A buckle locks a strap against a steel plate. The user pulls the strap's tail through by hand; load on the strap must then lock it. This is the locking piece. Each carrier has two buckles: 200 a year.

Datum: the pivot pin's axis, 12 mm above the plate.

- Pin: 6 mm in diameter, between two ears with inner faces 37.5 mm apart.
- Strap: coated webbing, 25 × 2 mm, flat on the plate, its near edge 5.5 mm from the first ear. Load pulls it toward the "front", where it goes down through a slot in the plate, 19 to 25.5 mm from the pin.
- A torsion spring needs 6 mm beside the first ear, and pushes the front end up from below.
- A release bar lies across the front, 20 mm from the pin, its underside 11.5 mm above the pin. It can float 3 mm further out. Pressed toward the plate, it must lift the piece at least 1 mm clear of the strap.
- Strap load: up to 1,650 N.
- Rain and mud.

Load must tighten the grip, so the nose is an eccentric arc behind the pin: 7.3 mm radius, centred 4 mm back and 3.5 mm down. It reaches 10.8 mm below the pin, where the strap's top lies at 10 mm, and so presses in 0.8 mm. The strap drags it forward, and it bites deeper until the tail has lifted the release bar by its 3 mm of float: after about 8°, with the nose 11.3 mm below the pin. Even without the bar it cannot roll through, as its farthest point lies 12.6 mm from the pin, more than the 12 mm to the plate.

Four vee grooves, 0.8 mm deep at 1.8 mm pitch, form the teeth.

A 3 mm thick tail runs 29 mm forward, under the release bar. When it is pressed down to the plate, the piece turns 41° and the nose stands 2.7 mm clear of the strap.

It is 30 mm wide, which leaves 6.5 mm for the spring and 1 mm at the other ear. It is milled from 7075-T6 and hard anodised against wear, with a 6.2 mm bore.

The model, in FreeCAD:

```python
"""Cam."""

import FreeCAD as App
import Part
from FreeCAD import Vector
from math import asin, atan2, copysign, cos, degrees, radians, sin, sqrt

INCH = 25.4
UNC_1_4 = (INCH / 4, INCH / 20, 5.1)
RELEASE_BOLT = (INCH * 5 / 16, INCH * 5 / 4, UNC_1_4, 11, 11, 5.5, INCH * 5 / 32)
HOOK_R = 8
CAM_Z = 23
CAM_W = 30
CAM_BORE = 6.2
BAR_D = INCH / 2
BAR_FLAT = 1.2
HEAD_GAP = 3
GUIDE_RIM_H = 1
BAR_SEAT = HOOK_R - GUIDE_RIM_H - HEAD_GAP + RELEASE_BOLT[1]
BAR_Z = BAR_SEAT - BAR_FLAT + BAR_D / 2
NOSE_AT, NOSE_R, HUB_R, TAIL_L, TAIL_T = (4, -3.5), 7.3, 7, 29, 3
TAIL_TOP = BAR_Z - BAR_D / 2 - CAM_Z
TAIL_TIP = (TAIL_T / 2 - TAIL_L, TAIL_TOP - TAIL_T / 2)
TOOTH_PITCH, TOOTH_DEPTH = 1.8, 0.8


def side_point(y, z):
    """A point on the cam's left side."""
    return Vector(-CAM_W / 2, y, z)


def polar(length, angle):
    return Vector(0, length * cos(radians(angle)), length * sin(radians(angle)))


def straights(turns):
    """A band runs round circles (centre, radius), turning left where the radius is positive: start, end and heading of each straight."""
    runs = []
    for (a, ra), (b, rb) in zip(turns, turns[1:]):
        a, b = side_point(*a), side_point(*b)
        heading = degrees(atan2((b - a).z, (b - a).y) - asin((rb - ra) / (b - a).Length))
        runs.append((a + polar(-ra, heading + 90), b + polar(-rb, heading + 90), heading))
    return runs


def outline(turns):
    """The closed run round the circles, which starts and ends at one corner."""
    runs = straights(turns + turns[:1])
    last, end, heading = runs[0]
    edges = [Part.makeLine(last, end)]
    last = end
    for (centre, radius), (start, end, new_heading) in zip(turns[1:], runs[1:]):
        turn = (new_heading - heading) % copysign(360, radius)
        middle = side_point(*centre) + polar(-radius, heading + turn / 2 + 90)
        edges.append(Part.Arc(last, middle, start).toShape())
        edges.append(Part.makeLine(start, end))
        last, heading = end, new_heading
    return Part.Wire(edges)


def cam_turns():
    """Under the tail, round hub and nose, and back along the tail's top."""
    return [((-TAIL_L + 3, TAIL_TOP - TAIL_T), 0), ((-19, TAIL_TOP - TAIL_T - 6), -6), ((0, 0), HUB_R), (NOSE_AT, NOSE_R), ((0.5, 1), 7),
            ((-8, TAIL_TOP - 8), 8), (TAIL_TIP, TAIL_T / 2)]


def cam_teeth():
    """The roots of the V grooves across the nose."""
    return [(NOSE_AT[0] + x, NOSE_AT[1] - sqrt(NOSE_R ** 2 - x ** 2) + TOOTH_DEPTH) for x in (k * TOOTH_PITCH for k in (-1.5, -0.5, 0.5, 1.5))]


cam = Part.Face(outline(cam_turns())).extrude(Vector(CAM_W, 0, 0))
cam = cam.cut(Part.makeCylinder(CAM_BORE / 2, CAM_W, side_point(0, 0), Vector(1, 0, 0)))
for y, z in cam_teeth():
    groove = Part.makePolygon([side_point(y, z), side_point(y - 3, z - 3), side_point(y + 3, z - 3), side_point(y, z)])
    cam = cam.cut(Part.Face(groove).extrude(Vector(CAM_W, 0, 0)))

result = cam.removeSplitter()
Part.show(result)
```
